On top of the robot's helmet sits a crest that hides the seam between the front and rear shells where it crosses the crown. It lies in a groove 20.4 mm wide and up to 4.2 mm deep that runs from front to back, with a floor about 38.5 mm long that falls 0.7° each way from the seam. Taking the seam at mid-width as datum, the floor reaches about 19 mm forward and 19.5 mm back. Two round holes of 3.1 mm lie on the seam, 5 mm to each side, and go right through the helmet's roof, which is 1.8 mm thick there. Nothing limits it above. It's the first thing to hit the floor when the robot goes over on its head, and a child will try to pull it off. We need 150,000 a year in a colour of its own.

A separate moulding gives the second colour without paint. I choose ABS because it takes knocks and bonds to the helmet with solvent, which keeps a child from pulling it off. The crest is 20 mm wide, so it has 0.2 mm on each side of the groove, and 35.5 mm long, which covers almost the whole floor.

Two 3 mm pegs, 2.2 mm long, pass through the holes, end 0.4 mm below the roof and set its place while the bond cures. The top rises to 11 mm above the groove's floor, just ahead of the seam, and slopes down to the rear, with rounded ends. It's hollow, with 1.6 mm walls, so that the thick middle doesn't sink as it cools. Solid round pegs would join its roof 3.2 mm thick, twice the wall, and the top would sink over them, so each peg is a cross of two ribs, still 3 mm across. The ribs are 0.7 mm thick at the tip and, with their draft, 0.94 mm at the roof, which keeps to the usual limit of 0.6 of the wall. A scoop 13 mm wide opens its front end. The sides lean inward, so it drops out of a plain two-part mould.

A flat foot would touch the groove's floor only at the seam. At its ends it would stand 0.2 mm clear, too far for solvent to bond. So the crest's foot falls 0.7° each way from the seam as the floor does, which is 0.21 mm at the front end and 0.22 mm at the rear.

CAD program (FreeCAD, mm):

```python
"""Crest. X runs across, Y to the rear and Z up from the groove's floor. The helmet's seam lies at Y = HEAD_Y, 5 mm ahead of the origin."""

import math
import FreeCAD as App
import Part
from FreeCAD import Vector

BOSS_DRAFT = 0.6
SKIRT = 14  # how far the forms run on under the parting
PEG, PEG_RIB = 3, 0.7  # each peg is a cross of two ribs, which are so thick at its tip
HEAD_Y = -5
FLOOR_FALL = 0.7  # degrees by which the groove's floor falls each way from the seam
CREST_ROWS = [(-25, 9.6, 7.5, 2.5, 2), (-18, 10, 10.2, 3, 2.6), (-7, 10, 11, 3, 2.8), (4, 10, 9.4, 3, 2.6), (15, 9.6, 4, 2.5, 1.6)]
CREST_PLAN = (-12, 12, -22.5, 13)
CREST_PEGS = (-5, 5)


def moved_in(points, by):
    """The corners of an anticlockwise polygon whose sides are each moved inward by their own distance."""
    lines = []
    for a, b, d in zip(points, points[1:] + points[:1], by):
        way = (b - a) / abs(b - a)
        lines.append((a + 1j * way * d, way))
    return [p + u * ((q - p) * v.conjugate()).imag / (u * v.conjugate()).imag for (p, u), (q, v) in zip(lines[-1:] + lines, lines)]


def rim(outline, less, z):
    """A closed wire at height z, less inside an outline of (x0, x1, y0, y1, corner radius)."""
    x0, x1, y0, y1, radius = outline
    x0, x1, y0, y1 = x0 + less, x1 - less, y0 + less, y1 - less
    if not radius:
        return Part.makePolygon([Vector(x, y, z) for x, y in ((x0, y0), (x1, y0), (x1, y1), (x0, y1), (x0, y0))])
    r = radius - less
    corners = []
    for x, y, start in ((x0 + r, y0 + r, 180), (x1 - r, y0 + r, 270), (x1 - r, y1 - r, 0), (x0 + r, y1 - r, 90)):
        angles = [math.radians(start + turn) for turn in (0, 45, 90)]
        corners.append([Vector(x + r * math.cos(a), y + r * math.sin(a), z) for a in angles])
    edges = []
    for corner, following in zip(corners, corners[1:] + corners[:1]):
        edges.append(Part.Arc(*corner).toShape())
        edges.append(Part.makeLine(corner[2], following[0]))
    return Part.Wire(edges)


def slab(outline, top, draft, base=2 - SKIRT, less=0, at=0, bevel=(0, 0)):
    """A drafted prism that has its outline at height at. A negative draft widens it upward; bevel is (inward, down)."""
    def lean(z):
        return less + (z - at) * math.tan(math.radians(draft))

    levels = [(lean(base), base), (lean(top - bevel[1]), top - bevel[1])]
    if bevel[1] > 0:
        levels.append((lean(top) + bevel[0], top))
    return Part.makeLoft([rim(outline, d, z) for d, z in levels], True, True)


def row_at(rows, y):
    """The row at y, on curves that pass through the given rows and never overshoot them."""
    rates = [[(v - u) / (b[0] - a[0]) for u, v in zip(a, b)] for a, b in zip(rows, rows[1:])]
    slopes = [rates[0], *([2 * p * q / (p + q) if p * q > 0 else 0 for p, q in zip(a, b)] for a, b in zip(rates, rates[1:])), rates[-1]]
    k = sum(r[0] <= y for r in rows[1:-1])
    h = rows[k + 1][0] - rows[k][0]
    t = (y - rows[k][0]) / h
    return [(1 + 2 * t) * (1 - t) ** 2 * a + t * (1 - t) ** 2 * h * p + t * t * (3 - 2 * t) * b + t * t * (t - 1) * h * q for a, b, p, q in zip(rows[k], rows[k + 1], slopes[k], slopes[k + 1])]


def facets(rows, y, draft):
    """The six corners of a half section, from foot to foot over flank, chamfer, crown, chamfer and flank."""
    before, (_, x0, x1, high, c0, c1, e0, e1), after = (row_at(rows, y + d) for d in (-1, 0, 1))
    lean0, lean1 = (math.tan(math.radians(draft)) * math.hypot(1, (after[i] - before[i]) / 2) for i in (1, 2))
    return [complex(x1 + lean1 * SKIRT, -SKIRT), complex(x1 - lean1 * (high - e1), high - e1), complex(x1 - lean1 * (high - e1) - c1, high),
            complex(x0 + lean0 * (high - e0) + c0, high), complex(x0 + lean0 * (high - e0), high - e0), complex(x0 - lean0 * SKIRT, -SKIRT)]


def hull(rows, less=0, crisp=(3, 3, 3), draft=3):
    """A smooth half body along Y, less inside the rows (y, x0, x1, height, chamfers along x at x0 and x1, chamfers down at x0 and x1).
    crisp: how flat its flanks, chamfers and crown are, from 1 (round) up."""
    def under(foot, knee):
        return knee + (foot - knee) * min(2 * max(knee.imag, 0.5) / (knee.imag + SKIRT), 0.9)

    low, high, net = rows[0][0], rows[-1][0], []
    count = round((high - low) / 2)
    for y in (low + (high - low) * k / count for k in range(count + 1)):
        before, shape, after = (facets(rows, y + d, draft) for d in (-2, 0, 2))
        drifts = [(after[n] + after[n + 1] - before[n] - before[n + 1]) / 8 * abs(shape[n + 1] - shape[n]) / (shape[n + 1] - shape[n]) for n in range(5)]
        corners = moved_in(shape, [less * math.hypot(1, drift.imag) for drift in drifts] + [0])
        line = [corners[0]]
        corners = [under(corners[0], corners[1]), *corners[1:5], under(corners[5], corners[4]), corners[5]]
        for a, b, n in zip(corners, corners[1:], (*crisp, *crisp[1::-1], 1)):
            line += [a + (b - a) * m / n for m in range(n)]
        line.append(corners[-1])
        for _ in range(2):  # round the corners off
            line = [line[0], *(a + (b - a) * t for a, b in zip(line, line[1:]) for t in (0.25, 0.75)), line[-1]]
        net.append([Vector(p.real, y, p.imag) for p in line])
    surface = Part.BSplineSurface()
    surface.approximate(Points=net, DegMin=3, DegMax=3, Continuity=2, Tolerance=0.15, ParamType="ChordLength")
    skin = surface.toShape()
    front, foot0, foot1, rear = sorted(skin.Edges, key=lambda e: e.CenterOfMass.y)
    base0, base1 = (Part.makeLine(end.Vertexes[0].Point, end.Vertexes[-1].Point) for end in (front, rear))
    loops = [[front, base0], [rear, base1], [foot0, base0, foot1, base1]]
    shell = Part.Compound([skin] + [Part.Face(Part.Wire(edges)) for edges in loops])
    shell.sewShape()
    solid = Part.Solid(shell.Shells[0])
    solid.fix(1e-7, 1e-7, 1e-3)
    return solid


def centred(rows):
    """Rows (y, half width, height, chamfer along x, chamfer down) of a body that is the same left and right."""
    return [(y, -half, half, high, c, c, e, e) for y, half, high, c, e in rows]


def below_floor():
    """All that lies under the groove's floor, which falls each way from the seam."""
    fall = 100 * math.tan(math.radians(FLOOR_FALL))
    corners = [Vector(-100, HEAD_Y + y, z) for y, z in ((-100, -fall), (0, 0), (100, -fall), (100, -80), (-100, -80))]
    return Part.Face(Part.makePolygon(corners + corners[:1])).extrude(Vector(200, 0, 0))


plan = (*CREST_PLAN, 7)
outside = hull(centred(CREST_ROWS), 0, (2, 1, 2)).common(slab(plan, 12, draft=6))

inside = hull(centred(CREST_ROWS), 1.6, (2, 1, 2)).common(slab(plan, 12, less=1.6, draft=6))
scoop = slab((-6.6, 6.6, -27, -15, 0), 6, draft=8, bevel=(1, 1))  # the scoop at its front
inside = inside.fuse([below_floor(), scoop]).removeSplitter()
pegs = [slab((x - a, x + a, HEAD_Y - b, HEAD_Y + b, 0.3), 10, base=-2.2, draft=-BOSS_DRAFT, at=-2.2)
        for x in CREST_PEGS for a, b in ((PEG / 2, PEG_RIB / 2), (PEG_RIB / 2, PEG / 2))]  # crosses, so that the top doesn't sink over them
inside = inside.cut(pegs).removeSplitter()

result = outside.cut(inside).removeSplitter()
Part.show(result)
```
